Each jet of our air shower comes from a hollow ball, 80 mm in diameter, that users aim by hand up to 20° any way. We need the front half of its seat, the part seen from the chamber. It holds a sponge ring against the ball, which seals the air and keeps the aim.

Measured from the ball's centre, forward along the jet:
- The panel's face is at 8 mm. It has a 90 mm hole and three M4 screws on a 118 mm circle, with heads 8 mm across.
- The ring is silicone sponge, 74 mm bore and 5 mm thick, with its middle at 13.6 mm. It should be squeezed by 25 to 40%.
- The ball's spout is 37 mm across and must swing freely.

Air at 415 Pa pushes the ball forward with about 2 N. The surface is wiped with 70% isopropanol, so avoid grooves and sharp edges. Quantity: 3,600 a year.

Everything about this seat is round, so I spin it from 0.91 mm stainless 304 and drill the three screw holes afterwards. One former gives pocket, cone and flange in a single skin without joints. It is polished for wiping.

The pocket sets the squeeze. At the ring's middle the ball's radius is √(40² − 13.6²) = 37.6 mm and the pocket's wall is at 41.2 mm. That is 3.6 mm along the radius, but the ball's surface leans by 20° there and the wall by 9°. Square across the gap, the 5 mm ring has 3.6 × cos 14° = 3.5 mm left, a squeeze of 30%. A lip at 16 mm keeps the ring from being pushed out forward. Its edge, at a radius of 37.2 mm, clears the ball by 0.5 mm, so a centred ball turns without touching metal.

From the pocket a shallow cone runs out to the flange, which leaves no square groove to wipe. The flange is 130 mm across and flat from a radius of 53 mm, so the 8 mm screw heads sit wholly on it. The seat stands only 8.9 mm proud of the panel.

The model, in OpenSCAD:

```openscad
// Nozzle socket.
// Its pocket squeezes a sponge ring on the ball by 30%. This ring and a second
// one, in the rear half of the seat, hold the aim with about 1 N m.

$fn = 180;

THIN = 0.91;
CLEAR_M4 = 4.5;  // ISO 273 medium
NOZZLE_FLANGE = 130;
BALL_SUNK = 8;
NOZZLE_PCD = 118;
RING_SEAT = 16;
SEAT_R = 37.2;
POCKET_R = 40.85;
SOCKET_FOOT = 53;
SOCKET_KNEE = [41.7, 10.5];
ARC_STEPS = 8;

function unit(v) = v / norm(v);

// The points of one corner, rounded if its radius is not 0.
function rounded(before, point, after, radius) =
    radius == 0 ? [point] :
    let (
        back = unit(before - point),
        on = unit(after - point),
        half = acos(back * on) / 2,
        centre = point + unit(back + on) * radius / sin(half),
        start = point + back * radius / tan(half) - centre,
        sweep = sign(cross(-back, on)) * (180 - 2 * half)
    )
    [for (i = [0:ARC_STEPS])
        let (a = sweep * i / ARC_STEPS)
        centre + [start.x * cos(a) - start.y * sin(a),
                  start.x * sin(a) + start.y * cos(a)]];

// A closed outline through [u, v, radius].
module outline(corners) {
    n = len(corners);
    points = [for (c = corners) [c[0], c[1]]];
    polygon([for (k = [0:n - 1])
        each rounded(points[(k + n - 1) % n], points[k], points[(k + 1) % n], corners[k][2])]);
}

// The section of a sheet that lies on the left of a path.
// A corner's third number is its inside radius.
module folded(path, t) {
    n = len(path);
    points = [for (p = path) [p[0], p[1]]];
    ways = [for (k = [0:n - 2]) unit(points[k + 1] - points[k])];
    sides = [for (k = [0:n - 1])
        let (
            a = ways[max(k - 1, 0)],
            b = ways[min(k, n - 2)],
            across = points[k] + [-a.y - b.y, a.x + b.x] * t / (1 + a * b),
            turn = cross(a, b),
            inside = path[k][2],
            radii = abs(turn) < 1e-9 ? [0, 0]
                  : turn > 0 ? [inside + t, inside]
                  : [inside, inside + t]
        )
        [[points[k].x, points[k].y, radii[0]], [across.x, across.y, radii[1]]]];
    near = [for (s = sides) s[0]];
    far = [for (k = [n - 1:-1:0]) sides[k][1]];
    outline(concat(near, far));
}

module nozzle_socket() {
    difference() {
        rotate_extrude()
            folded([
                [SEAT_R, RING_SEAT, 0],
                [POCKET_R, RING_SEAT, 2],
                [SOCKET_KNEE.x, SOCKET_KNEE.y, 2],
                [SOCKET_FOOT, BALL_SUNK, 2],
                [NOZZLE_FLANGE / 2, BALL_SUNK, 0]
            ], THIN);

        // Nozzle screws
        for (k = [0:2])
            rotate([0, 0, 90 + 120 * k])
                translate([NOZZLE_PCD / 2, 0, 0])
                    cylinder(d = CLEAR_M4, h = RING_SEAT);
    }
}

nozzle_socket();
```
